Three standing pins carry the planet gears of the last gear stage in a vehicle's drive wheel, so 1200 are needed a year. Each planet runs on a drawn needle cup for a 20 mm shaft, 20 mm long, whose needles roll straight on the pin at about 160 rpm.

From the planet's middle, the hub's wall begins 13 mm to one side and has a blind bore of 20 mm H7, 13 mm deep. On the other side a gear case begins at 13 mm, with a 14 mm hole 15 mm deep. The case is fitted last, after the planets have been slid on. At peak torque a planet pushes its pin sideways with 6.3 kN. The pin must not creep along its bore, and it lives in fluid grease.

Because the needles roll on it directly, the pin is a bearing race: 100Cr6, turned, hardened and ground. The journal is ground to 20 h5, because a drawn cup wants an h5 shaft, here 19.991 to 20.000 mm. A journal of 19.97 mm would be too slack: 0.021 mm under that puts the load on fewer needles.

The end in the hub is pressed into the 20 mm bore over its full 13 mm. It is ground to r6, 20.028 to 20.041 mm, which leaves 0.007 to 0.041 mm of interference. An end of 20.02 mm would not grip in every hub: an H7 bore may measure 20.021 mm, and the pin is then 0.001 mm loose. Air shut in the blind bore could push the pin back, so a flat 0.3 mm deep lets it out. The flat is 14 mm long from the hub end, so it opens 1 mm past the bore's mouth and stops 2 mm short of the needle cup. It lies a quarter turn round the pin from the planet's push, where the seat carries least. The free end steps down to 13.97 mm and slides into the gear case, so the pin is held at both ends, and the planet passes over it before the case goes on. The step also faces the case, which stops the pin from walking out of the hub. From hub end to step the pin is 38.9 mm long, 0.1 mm less than the 13 mm of bore and the 26 mm between hub and case. At the full 39 mm the two would touch, and a pin slightly too long would hold the case off its seat. The 0.1 mm is all that the pin can walk.

Between the middles of its two seats, 38.5 mm apart, 6.3 kN bends the pin with about 60 N m. In a 20 mm section that is 77 MPa. At the root of the 14 mm stub it is about 70 MPa, so neither section is wasted. The stub presses on its hole with about 20 MPa. Chamfers of 1 mm lead both ends in.

The model, in CadQuery:

```python
"""Second pin."""

import cadquery as cq

PLAY = 0.03  # off the shaft of a pilot
NEEDLE_PLAY = 0.005  # off a journal that needles roll on, ground to h5
TIGHT = 0.035  # on a pressed seat, ground to r6
LEAD = 0.5  # lead-in chamfer
EDGE = 1  # chamfer on large edges
NEEDLE_2 = (20, 26, 20)
STAR_HALF = 13
PIN_SEAT_Z, PIN_STUB_D, PIN_END_Z = -26, 14, 25
SHOULDER_GAP = 0.1  # between the step and the gear case
VENT_DEPTH, VENT_L = 0.3, 14  # flat that lets the air out of the hub's blind bore


def second_pin_section():
    seat, journal, stub, step = (NEEDLE_2[0] + TIGHT) / 2, (NEEDLE_2[0] - NEEDLE_PLAY) / 2, (PIN_STUB_D - PLAY) / 2, STAR_HALF - SHOULDER_GAP
    return cq.Workplane("XZ").polyline([
        (0, PIN_SEAT_Z), (seat - EDGE, PIN_SEAT_Z), (seat, PIN_SEAT_Z + EDGE), (seat, -STAR_HALF),
        (journal, -STAR_HALF), (journal, step - LEAD), (journal - LEAD, step),
        (stub, step), (stub, PIN_END_Z - EDGE), (stub - EDGE, PIN_END_Z), (0, PIN_END_Z),
    ]).close()


part = second_pin_section().revolve(360, (0, 0, 0), (0, 1, 0))

# The planet pushes along x, so the flat lies on y
vent = (
    cq.Workplane("XY", origin=(0, (NEEDLE_2[0] + TIGHT) / 2 - VENT_DEPTH, PIN_SEAT_Z))
    .box(NEEDLE_2[0], 1, VENT_L, centered=(True, False, False))
)

result = part.cut(vent)
```
